An outdoor keypad shows "accepted" and "programming" through two small lit windows in its steel face. Depths run from the face's front, on the window's own axis, in mm.
- Faceplate: 0.6 thick, opening 8.5×3.2 with 0.8 corner radii
- Adhesive seal: depth 0.6 to 1.6, hole 8.9×3.6
- Chassis: recess 13.8×8.2 from depth 1.6 to 2.6, then a hole 8.9×3.6 through to depth 3.6
- Lamp on a circuit board whose front is at depth 11; stay at least 2 clear of the board
- Must not stand proud or be pushed in or pulled out; evenly lit, with the lamp itself not visible
- Sun, rain, −10 to +50 °C
- 40,000 a year

Light has to cross 11 mm from the lamp to the face, so window and light pipe are one piece. It is moulded in frosted, UV-stabilised polycarbonate, which scatters the light and hides the lamp.

The front is about 8.1 × 2.8 mm, 0.2 mm clear of the opening all round. It stops 0.1 mm behind the face, with its edge chamfered. A shoulder 13 × 7.4 × 1 mm fills the depth of the chassis's recess. The adhesive seal grips its front and the recess backs it, so it can go neither way.

Behind the shoulder the pipe runs to depth 8 mm, which leaves 3 mm before the board. Both ends taper by 1° away from the shoulder, and the mould parts at the shoulder's back, where the gate is hidden too.

The model, in CadQuery:

```python
"""Status window."""

import cadquery as cq

DRAFT = 1
SHEET = 0.6
WINDOW_W = 8.5
WINDOW_H = 3.2
WINDOW_R = 0.8
RECESS, BREAK, PLAY = 0.1, 0.25, 0.2
SHOULDER_W = 13
SHOULDER_H = 7.4
SHOULDER_T = 1
PIPE_END = 8
SEAL_T = 1
FRONT = SHEET + SEAL_T


def at(depth):
    """The plane at this depth, facing the back."""
    return cq.Plane((0, 0, depth), xDir=(1, 0, 0), normal=(0, 0, 1))


def ahead(depth):
    """The plane at this depth, facing the front."""
    return cq.Plane((0, 0, depth), xDir=(-1, 0, 0), normal=(0, 0, -1))


profile = (
    cq.Sketch()
    .rect(WINDOW_W - 2 * PLAY, WINDOW_H - 2 * PLAY)
    .vertices()
    .fillet(WINDOW_R - PLAY)
    .reset()
)

window = (
    cq.Workplane(ahead(FRONT))
    .placeSketch(profile)
    .extrude(FRONT - RECESS, taper=DRAFT)
    .faces("<Z")
    .edges()
    .chamfer(BREAK)
)

# Shoulder and light pipe
shoulder = (
    cq.Workplane(at(FRONT))
    .rect(SHOULDER_W, SHOULDER_H)
    .extrude(SHOULDER_T)
    .edges("|Z")
    .fillet(WINDOW_R)
)
pipe = (
    cq.Workplane(at(FRONT + SHOULDER_T))
    .placeSketch(profile)
    .extrude(PIPE_END - FRONT - SHOULDER_T, taper=DRAFT)
)

result = window.union(shoulder).union(pipe)
```
